The parachute hatch of a survey drone is a light foam shell with 4 mm side walls and an open front. It needs a hard spot at its front edge for the release latch.

Datum: the hatch's front lower edge, on the centreline.
- A spring, 9 mm across, pushes up from below, centred 6.4 mm aft, with 4.4 N.
- A latch arm 5 mm wide reaches 7 mm aft over the part. Its underside is 2.5 mm above the hatch's lower face, and it swings sideways to release.
- With suction on the hatch, the arm holds about 7 N.
- A 1.5 mm cord to the pilot chute is tied 16 mm to port, 6.4 mm aft.
- A bulkhead stands 13.4 mm aft and must stay clear.
- The shell is about 107 mm wide outside at this height.
- 300 a year.

Foam would dent under a spring coil and a narrow arm, so both bear on plywood. A strip 2 mm thick, flush with the hatch's lower face, leaves 0.5 mm of play under the arm, which the spring takes up.

The spring pushes up almost directly below the arm, so most of the load passes straight through the thickness. Only the suction has to reach the foam. For that the strip runs the full width, about 102 mm in front and 99 mm behind, and its ends sit 1.5 mm into the side walls with 2.5 mm of foam left outside.

It is 12.8 mm deep, which keeps 0.6 mm from the bulkhead. A 3 mm hole takes the 1.5 mm cord. Laser cutting gives the slanted ends without a tool.

The part in CadQuery (millimetres):

```python
"""Hatch plate. The latch arm lies over this plate and the ejector spring under it.
X runs to port, Y aft and Z up; the brief's datum, the hatch's front lower edge, is at Y = 292.6, Z = 0."""

import math
import cadquery as cq

FUSELAGE = [(-270, 2, 106, 110, 108, 0.15), (-269.5, 8, 100, 116, 108, 0.15), (-268, 15, 92, 123, 107, 0.15), (-261, 26, 79, 134, 106, 0.15),
            (-245, 39, 62, 146, 105, 0.15), (-215, 52, 44, 159, 103, 0.18), (-170, 62, 27, 170, 101, 0.25), (-110, 68, 15, 176, 100, 0.38), (-40, 70, 10, 177, 100, 0.53),
            (60, 70, 10, 174, 100, 0.53), (165, 69, 10, 168, 100, 0.53), (270, 58, 17, 157, 98, 0.45), (380, 45, 30, 142, 94, 0.38),
            (480, 35, 44, 127, 89, 0.3), (560, 30, 52, 116, 85, 0.25), (640, 23, 58, 102, 81, 0.2), (678, 17, 62, 93, 78, 0.2),
            (690, 10, 69, 85, 77, 0.2)]
CROWN, BILGE = 2.2, 2.2  # fullness above and below the widest line
SILL = 128
NOSE_SILL = 117
CHUTE_SILL = 112
SEAM = 0.6
HATCHES = {"battery": (-280, 0, NOSE_SILL), "camera": (48, 172, SILL), "autopilot": (172, 252, SILL), "parachute": (292, 440, CHUTE_SILL)}  # from, to, sill
PLY = 2
BULKHEAD_Y = 306
EJECTOR_Y = 299
LANYARD_X = 16


def between(rows, at):
    """The row at that place, straight between its neighbours."""
    a, b = next(((a, b) for a, b in zip(rows, rows[1:]) if at <= b[0]), rows[-2:])
    return tuple(u + (v - u) * (at - a[0]) / (b[0] - a[0]) for u, v in zip(a, b))


def even(rows, count):
    """Rows at even steps on curves that pass through the given ones and never overshoot them."""
    steps = [math.hypot(b[0] - a[0], 3 * max(abs(v - u) for u, v in zip(a[1:4], b[1:4]))) for a, b in zip(rows, rows[1:])]
    rates = [[(v - u) / h for u, v in zip(a, b)] for a, b, h in zip(rows, rows[1:], steps)]
    slopes = [rates[0], *([2 * p * q / (p + q) if p * q > 0 else 0 for p, q in zip(a, b)] for a, b in zip(rates, rates[1:])), rates[-1]]
    out = []
    for i in range(count):
        s, k = i * sum(steps) / (count - 1), 0
        while k < len(steps) - 1 and s > steps[k]:
            s, k = s - steps[k], k + 1
        t, h = s / steps[k], steps[k]
        out.append(tuple((1 + 2 * t) * (1 - t) ** 2 * a + t * (1 - t) ** 2 * h * p + t * t * (3 - 2 * t) * b + t * t * (t - 1) * h * q
                         for a, b, p, q in zip(rows[k], rows[k + 1], slopes[k], slopes[k + 1])))
    return out


def both_sides(points):
    return points + [(-x, z) for x, z in points[::-1] if x]


FAIR_LINES = even(FUSELAGE, 400)


def hull_row(y, wall=0):
    """The fuselage's row at y, that far under the skin."""
    a, row, b = (between(FAIR_LINES, y + k) for k in (-1, 0, 1))
    half, keel, spine = (row[i] + way * wall * math.hypot(1, (b[i] - a[i]) / 2) for i, way in ((1, -1), (2, 1), (3, -1)))
    return y, half, keel, spine, *row[4:]


def half_width(y, z, wall):
    _, half, keel, spine, mid, flat = hull_row(y, wall)
    if z >= mid:
        return half * (1 - ((z - mid) / (spine - mid)) ** CROWN) ** (1 / CROWN)
    return half * (flat + (1 - flat) * (1 - ((mid - z) / (mid - keel)) ** BILGE) ** (1 / BILGE))


def hatch_plate_outline(play=0):
    front = HATCHES["parachute"][0] + SEAM
    return both_sides([(half_width(y, CHUTE_SILL + PLY, 2.5) + play, y) for y in (front - 10 * play, BULKHEAD_Y - SEAM + play)])


result = (
    cq.Workplane("XY")
    .polyline(hatch_plate_outline())
    .close()
    .moveTo(LANYARD_X, EJECTOR_Y)
    .circle(1.5)
    .extrude(PLY)
)
```
